Everything that swivels on a cassette handler hangs from one bearing on top of a post. The side lever holds that bearing and one side of the cassette's deck. Datum: the post's axis, and z from the top of the side block below; y points to the door, x to the middle.

- Bearing: 22 x 7 mm, z = 2 to 9. It carries up to 210 N downward and 800 N sideways.
- Post: 26 mm across, up to z = −1.
- Side block: its top spans y = 16 to 36. Dowels of 2.5 mm at (12.5, 19) and (7.5, 26); M4 screws at (9.5, 32) and (6, 20), which also hold the deck.
- Deck: underside at z = 10.5, over the block and again at y = −55 to −68. Its load is 45 N at most. Its side wall stands at x = 18.5.
- The closed nest begins at y = 39.
- 0.01 mbar, 15 to 60 °C, alcohol; no zinc or paint.
- Quantity: 150 a year.

Two jobs meet here: a bearing seat that must line up with another one far below, and a level support for the deck. One piece of 6061-T6, milled in several set-ups, does both, and two dowels place it on the block.

The bearing is pressed from below into a 21.99 mm seat. A 1.5 mm lip above it lies on the outer ring and hands the weight to the post. Its shear is only 210 / (π × 22 × 1.5) = 2 MPa. The head round the seat is 29 mm across, so the wall is 3.5 mm.

Over the post and the block the underside stays at z = 0, since both lie right beneath. Behind y = −21 the lever reaches down to z = −19. Its top slopes down to z = −5 there, and this leaves 14 mm of depth. At the far end a pillar of 9 x 13 mm rises back to z = 10.5 under the deck. The front ends at y = 37.5, 1.5 mm from the nest.

The model, in CadQuery:

```python
"""Side lever. Here x runs from the handler's middle, and the post's axis stands at x = -123.5; y and z are the brief's, but POST_Y and the y of the dowels and screws below count from the nest's hinge."""

from math import cos, radians, sin, sqrt
import cadquery as cq

CLEAR = {3: 3.4, 4: 4.5, 5: 5.5, 6: 6.6}
BEARINGS = {624: (4, 13, 5), 686: (6, 13, 5), 608: (8, 22, 7), 6901: (12, 24, 6)}
SEATS = {number: across - 0.01 for number, (_, across, _) in BEARINGS.items()}  # N7: the outer rings are pressed in
SHOULDERS = {number: across - 3 for number, (_, across, _) in BEARINGS.items()}
DOWEL_D, DOWEL_L = 2.5, 8  # the short locating dowels lie half in each piece
DOWEL_DEPTH = DOWEL_L / 2 + 1
POST_X = -123.5
POST_Y = -126
BLOCK_OUT = 122.5
LEVER_DOWEL = (111, -107)
BEAM_IN, BEAM_T, BEAM_LOW, BEAM_UNDER, BEAM_BACK, BEAM_FRONT = 108, 10.5, -5, -19, 37.5, -68  # BEAM_IN from the handler's middle, the rest from the post and the block's top
BEAM_SLOPE, DECK_POST, LEVER_LIP = (-21, -43), (117, -55), 1.5
DECK_SCREWS = [(114, -94), (117.5, -106)]
DECK_DOWEL = (116, -100)


def polar(radius, angle):
    return radius * cos(radians(angle)), radius * sin(radians(angle))


def holes(mouths, d, depth):
    """Tools for holes that run up from their mouths at z = 0."""
    return cq.Workplane("XY").pushPoints(mouths).circle(d / 2).extrude(depth)


def beam_cuts(body):
    """Cuts the falling top, the sides of the deck's pillar, the seat on the block and its through holes."""
    slope = (
        cq.Workplane("YZ")
        .polyline([(BEAM_SLOPE[0], BEAM_T), (BEAM_SLOPE[1], BEAM_LOW), (DECK_POST[1], BEAM_LOW), (DECK_POST[1], BEAM_T)])
        .close()
        .extrude(150, both=True)
    )
    block = (
        cq.Workplane("YZ")
        .polyline([(BEAM_SLOPE[0], BEAM_UNDER), (BEAM_BACK, BEAM_UNDER), (BEAM_BACK, 0), (BEAM_SLOPE[0], 0)])
        .close()
        .extrude(150, both=True)
    )
    shoulder = (
        cq.Workplane("XY", origin=(-140, -80, BEAM_LOW))
        .box(140 - DECK_POST[0], DECK_POST[1] + 80, BEAM_T - BEAM_LOW, centered=False)
    )
    return (
        body.cut(slope)
        .cut(block)
        .cut(shoulder)
        .cut(holes([(-x, y - POST_Y) for x, y in DECK_SCREWS], CLEAR[4], BEAM_T))
        .cut(holes([(-DECK_DOWEL[0], DECK_DOWEL[1] - POST_Y)], DOWEL_D, BEAM_T))
    )


seat, head_r = SEATS[608], 14.5
flank = polar(head_r, 193)
neck = (-BLOCK_OUT, sqrt(head_r**2 - (POST_X + BLOCK_OUT) ** 2))  # where the round head meets the block's side

lever = (
    cq.Workplane("XY", origin=(0, 0, BEAM_UNDER))
    .moveTo(-BEAM_IN, BEAM_BACK)
    .lineTo(-BLOCK_OUT, BEAM_BACK)
    .lineTo(*neck)
    .threePointArc((POST_X - head_r, 0), (POST_X + flank[0], flank[1]))
    .lineTo(-127, -49)
    .lineTo(-127, BEAM_FRONT)
    .lineTo(-BEAM_IN, BEAM_FRONT)
    .lineTo(-BEAM_IN, -52)
    .lineTo(-117, -52)
    .lineTo(-117, -21)
    .lineTo(-BEAM_IN, -12)
    .close()
    .extrude(BEAM_T - BEAM_UNDER)
)
for x, y, radius in [(-127, -49, 30), (-127, BEAM_FRONT, 3), (-117, -52, 4.5), (-117, -21, 5), (-BEAM_IN, -12, 5), (*neck, 4.5)]:
    corner = cq.selectors.NearestToPointSelector((x, y, (BEAM_T + BEAM_UNDER) / 2))
    lever = lever.edges("|Z").edges(corner).fillet(radius)

lever = (
    beam_cuts(lever)
    .cut(holes([(-LEVER_DOWEL[0], LEVER_DOWEL[1] - POST_Y)], DOWEL_D, DOWEL_DEPTH))
    .cut(holes([(POST_X, 0)], seat, BEAM_T - LEVER_LIP))  # its lip lays all that swivels on the bearing, and so on the post's shoulder
    .cut(holes([(POST_X, 0)], SHOULDERS[608], BEAM_T))
)

result = lever
```
